While a helium pump's scroll circles at a radius of 5 mm, 3500 times a minute, this ring keeps it from turning. Measured from the pump's upright axis, the frame below has two slots along x, from radius 42 to 68 mm and 5 deep, and the scroll above has two along y, from 42 mm off its own centre to its edge at 67 and 4.5 deep, all 8 mm wide and in cast iron; the ring slides ±5 mm along x in a space 9 mm high, between a raised land of radius 44 and a wall of radius 72.5. The gas tries to turn the scroll with 13 N m / 5 mm × 2.5 mm = 6.5 N m, oil is fed to the slots, and the pump runs day and night; 1,500 are needed a year.

The ring is thrown to and fro 58 times a second, so its mass matters most. In aluminium 6061-T6 it weighs 28.8 cm³ × 2.7 = 78 g and pulls with 0.078 kg × 0.005 m × (367/s)² = 52 N; steel would make that about 150 N. It is a slice of tube, milled down on each face round two keys, so keys and ring are one piece. The inside is 100 mm across, which leaves 1 mm to the land at full stroke, and the body is 8 mm thick in the 9 mm space. Two keys point down along x and two up along y, 7.94 mm wide when finished, so each has 0.06 mm for oil in its slot. An upper key takes 6.5 N m / 0.11 m = 59 N plus half the 52 N. Over 7 × 3.5 mm that is 3.5 MPa, little for an oiled face, but the keys rub at up to 0.005 m × 367/s = 1.8 m/s, and bare 6061 scuffs on cast iron. Left bare, the ring would not stand running day and night, so it is hard anodised all over, 0.03 mm thick. Half of that grows outward, so the keys are milled 7.91 mm wide to finish at 7.94. The model below shows the ring as milled, before anodising.

CAD program (OpenSCAD, mm):

```openscad
// Oldham ring as milled; it is then hard anodised all over.

$fn = 96;

KEY_R = 55;
KEY_L = 8;
KEY_W = 8;
KEY_H = 4.5;
KEY_PLAY = 0.06;
COAT = 0.03;  // thickness of the anodising; half of it grows outward on each side of a key
OLDHAM_W = 10;
OLDHAM_T = 8;

eps = 0.01;

module ring(outside, inside, length) {
    linear_extrude(length)
        difference() {
            circle(d = outside, $fn = 360);
            circle(d = inside, $fn = 360);
        }
}

module rectangle_rounded(l, w, r) {
    offset(r = r)
        square([l - 2 * r, w - 2 * r], center = true);
}

// A pair of keys on opposite sides of the ring; way is their angle from the x axis.
module keys(way) {
    for (a = [0, 180])
        rotate(way + a)
            translate([KEY_R, 0])
                rectangle_rounded(KEY_L, KEY_W - KEY_PLAY - COAT, 0.5);
}

union() {
    ring(2 * KEY_R + OLDHAM_W, 2 * KEY_R - OLDHAM_W, OLDHAM_T);
    translate([0, 0, -KEY_H])
        linear_extrude(KEY_H + eps)
            keys(0);
    translate([0, 0, OLDHAM_T - eps])
        linear_extrude(KEY_H + eps)
            keys(90);
}
```
